An artificial index finger needs a soft skin that bends with it, 90° at the root and up to 91° and 82° at the outer joints. Measured along the finger from the root joint, the others lie at 36 and 59 mm. The rigid segments inside are about 21 mm wide at the root, where a heel reaches 11.5 mm behind the pin, then 23 × 18 mm at the second joint and 21 × 17.5 at the third. They end in an 18 × 15.5 mm round tip at 80 mm. A soft web 16 mm wide will be bonded to the back of the skin, as far as 12 mm past the root joint; the joint itself must stay free up to 6 mm. People will touch and grip it indoors. Quantity: five a year.

Bending stretches the back of the finger and folds the front, and a thick skin would load the drive. I chose silicone with a 1 mm wall. Its bore is about 0.2 mm a side smaller than the first two segments, so it grips them without glue.

It begins 6 mm past the root joint and runs straight to 12 mm, which gives the web a flat back to bond to. There the section is deep and square to take the heel. That also makes the mouth about as large round as the widest joint, so the casting comes off its core with little stretch.

Creases 0.9 mm deep on the pad side show the skin where to fold: one on each side of the middle joint and one at the end joint. The nail is 13 mm wide and runs 2 mm past the tip as a free edge. It stands about 0.1 mm proud at its root, 0.4 mm where the round end begins, and about 3 mm where the tip rounds away under it.

At this number it is cast in a printed mould round a core, which is held at the open end.

CAD program (CadQuery, mm):

```python
"""Index sleeve."""

import math
import cadquery as cq

SIDE_FULLNESS = 2.4  # of every lofted section: 2 is an ellipse
SKIN, STRETCH = 1, 0.2  # wall of the soft covers, and how far they are drawn into what they grip
DIGITS = {
    "Index": ((-24.3, -87.5, 19), (0.5, 3, 10), (36, 23, 22), ((23, 20.5), (25, 20.5), (23, 19.5), (20, 17.5)))}
FINGER = {"range": 90, "pose": 0, "heel": 11.5, "cranks": ((4.8, 6, 4.2, 65), (4.5, 10, 4.7, 65))}
HEEL_FULLNESS = 6
TIP_LENGTH, WAIST, CREASE, CREASE_HALF = 12, 0.6, 0.9, 3.5  # round end; narrowing between joints; depth and half width of a crease
SLEEVE_START, CORE_PRINT = 6, 18  # past the joint at its root; a cover's room runs so far out of its mouth, where the mould holds the core
SLEEVE_STEP = 1.9
CUFF_END = 12  # a cuff runs straight so far past its joint
NAIL_SIZE, NAIL_RISE, NAIL_FREE, NAIL_DOME = (0.65, 18), 0.4, 2, 19  # width as a part of the pad's, and length; over the skin; past the tip; of its curve


def totals(steps):
    """The running sums of the steps, from 0."""
    sums = [0]
    for step in steps:
        sums.append(sums[-1] + step)
    return sums


def span(ends, s):
    """The index of the last of the rising ends that is not past s."""
    return sum(end <= s for end in ends) - 1


def contour(row, count=24):
    """The closed outline of a row, square to y; it is widest at its middle height."""
    y, x0, x1, z0, z1, above, below = row
    mid, fine = (z0 + z1) / 2, []
    for k in range(481):
        across, up = math.sin(k * math.pi / 240), -math.cos(k * math.pi / 240)
        u = math.copysign(round(abs(across), 12) ** (2 / (above if up > 0 else below)), across)
        z = mid + (z1 - mid if up > 0 else z0 - mid) * round(abs(up), 12) ** (2 / SIDE_FULLNESS)
        fine.append(cq.Vector((x0 + x1) / 2 + (x1 - x0) / 2 * u, y, z))
    run = totals((b - a).Length for a, b in zip(fine, fine[1:]))
    spots = [(span(run, s := run[-1] * ((k + count // 12) % count) / count), s) for k in range(count)]
    points = [fine[i] + (fine[i + 1] - fine[i]) * ((s - run[i]) / (run[i + 1] - run[i])) for i, s in spots]
    return cq.Wire.assembleEdges([cq.Edge.makeSpline(points, periodic=True, parameters=list(range(count + 1)))])


def even(rows, step):
    """Rows at even steps, on curves that pass through the given ones and never overshoot them."""
    gaps = [math.hypot(b[0] - a[0], max(abs(v - u) for u, v in zip(a[1:5], b[1:5]))) for a, b in zip(rows, rows[1:])]
    rates = [[(v - u) / h for u, v in zip(a, b)] for a, b, h in zip(rows, rows[1:], gaps)]
    slopes = [rates[0], *([2 * p * q / (p + q) if p * q > 0 else 0 for p, q in zip(a, b)] for a, b in zip(rates, rates[1:])), rates[-1]]
    ends, count, out = totals(gaps), round(sum(gaps) / step), []
    for i in range(count + 1):
        k = min(span(ends, s := i * ends[-1] / count), len(gaps) - 1)
        t, h = (s - ends[k]) / gaps[k], gaps[k]
        out.append([(1 + 2 * t) * (1 - t) ** 2 * a + t * (1 - t) ** 2 * h * p + t * t * (3 - 2 * t) * b + t * t * (t - 1) * h * q
                    for a, b, p, q in zip(rows[k], rows[k + 1], slopes[k], slopes[k + 1])])
    return out


def domed(rows, length):
    """The rows, closed by a round end of that length after the last."""
    y, x0, x1, z0, z1, *rest = rows[-1]
    z = (z0 + z1) / 2
    return rows + [(y + length * math.sqrt(1 - f * f), x0 * f, x1 * f, z + (z0 - z) * f, z + (z1 - z) * f, *rest) for f in (0.9, 0.75, 0.55, 0.35, 0.12)]


def lofted(rows, step):
    return cq.Workplane(obj=cq.Solid.makeLoft([contour(row) for row in even(rows, step)]))


def polar(radius, angle):
    """A point of a digit's middle plane, so many degrees from its length toward its pad."""
    return cq.Vector(0, radius * math.cos(math.radians(angle)), radius * math.sin(math.radians(angle)))


def link_length(digit, k):
    fork, back, tongue, pad = FINGER["cranks"][k]
    return (polar(DIGITS[digit][2][k], 0) + polar(tongue, pad) - polar(fork, -back)).Length


def bends(digit, part=1):
    """The three joints' angles from their stops, with the root at that part of its range."""
    angles = [part * FINGER["range"]]
    for k, (fork, back, crank, pad) in enumerate(FINGER["cranks"]):
        reach = polar(DIGITS[digit][2][k], 0) - polar(fork, -back - angles[k])
        corner = math.acos((link_length(digit, k) ** 2 - reach.Length ** 2 - crank ** 2) / (2 * reach.Length * crank))
        angles.append(math.degrees(math.atan2(reach.z, reach.y) + corner) - pad)
    return angles


def pose(digit):
    return bends(digit, FINGER["pose"])


def digit_row(y, size, less=0, crease=0, rise=0):
    width, thick = size
    return (y, less - width / 2, width / 2 - less, rise + less / 2 - thick / 2, rise + thick / 2 - less / 2 - crease, SIDE_FULLNESS, SIDE_FULLNESS)


def heeled(row):
    """The same row at a root, where the back is deeper and squarer."""
    y, x0, x1, _, z1, above, _ = row
    return (y, x0, x1, STRETCH - SKIN - FINGER["heel"], z1, above, HEEL_FULLNESS)


def between(a, b):
    return (a[0] + b[0]) / 2, (a[1] + b[1]) / 2


def sleeve_pad(digit):
    """Where a sleeve's round end begins, and the slope of its last segment."""
    return sum(DIGITS[digit][2]) - TIP_LENGTH, math.tan(math.radians(pose(digit)[2]))


def cuff_row(digit, y):
    """The section of a sleeve's straight cuff."""
    return heeled(digit_row(y, DIGITS[digit][3][0], WAIST / 4))


def thinned(row, wall):
    return (row[0], *(v + wall * s for v, s in zip(row[1:5], (1, -1, 1, -1))), *row[5:])


def sleeve_body(digit, wall=0):
    """A sleeve's outside, or its room: fuller at each joint, where it creases on the pad side."""
    _, _, lengths, sizes = DIGITS[digit]
    pad, slope = sleeve_pad(digit)
    joints = totals(lengths[:2])
    rows = [cuff_row(digit, y) for y in (SLEEVE_START - CORE_PRINT * bool(wall), CUFF_END)]
    for k, (before, y) in enumerate(zip(joints, joints[1:]), 1):
        last = k == 2
        rows += [digit_row((before + y) / 2, between(sizes[k - 1], sizes[k]), WAIST)] * bool(before)
        rows += [digit_row(y - 2 * CREASE_HALF, sizes[k], WAIST), digit_row(y - CREASE_HALF, sizes[k], WAIST / 4, CREASE * (not last)),
                 digit_row(y, sizes[k], 0, CREASE * last), digit_row(y + CREASE_HALF, sizes[k], WAIST / 4, CREASE * (not last), slope * CREASE_HALF * last)]
        if not last:
            rows.append(digit_row(y + 2 * CREASE_HALF, sizes[k], WAIST))
    rows.append(digit_row(pad, sizes[3], rise=slope * (pad - joints[-1])))
    rows = domed([thinned(row, wall) for row in rows], TIP_LENGTH - wall)
    return lofted([(y, x0, x1, z0 + lift, z1 + lift, *rest) for y, x0, x1, z0, z1, *rest in rows for lift in [slope * max(y - pad, 0)]], SLEEVE_STEP)


def nail(digit):
    """An oval on the back of the tip, which curves less than the tip and so ends in a free edge."""
    _, _, lengths, (*_, joint, size) = DIGITS[digit]
    (pad, slope), (width, length), grown = sleeve_pad(digit), NAIL_SIZE, [side + 2 * NAIL_RISE for side in size]
    rise, root = slope * (lengths[2] - TIP_LENGTH), [side + 2 * NAIL_RISE for side in joint]
    dome = lofted(domed([digit_row(pad + TIP_LENGTH - lengths[2], root), digit_row(pad, grown, rise=rise)], NAIL_DOME), 2.5)
    return (
        cq.Workplane("XY")
        .workplane(offset=rise - size[1] / 4)
        .center(0, pad + TIP_LENGTH + NAIL_FREE - length / 2)
        .slot2D(length, width * size[0], 90)
        .extrude(-size[1])
        .intersect(dome)
    )


digit = "Index"

result = sleeve_body(digit).union(nail(digit)).cut(sleeve_body(digit, SKIN))
```
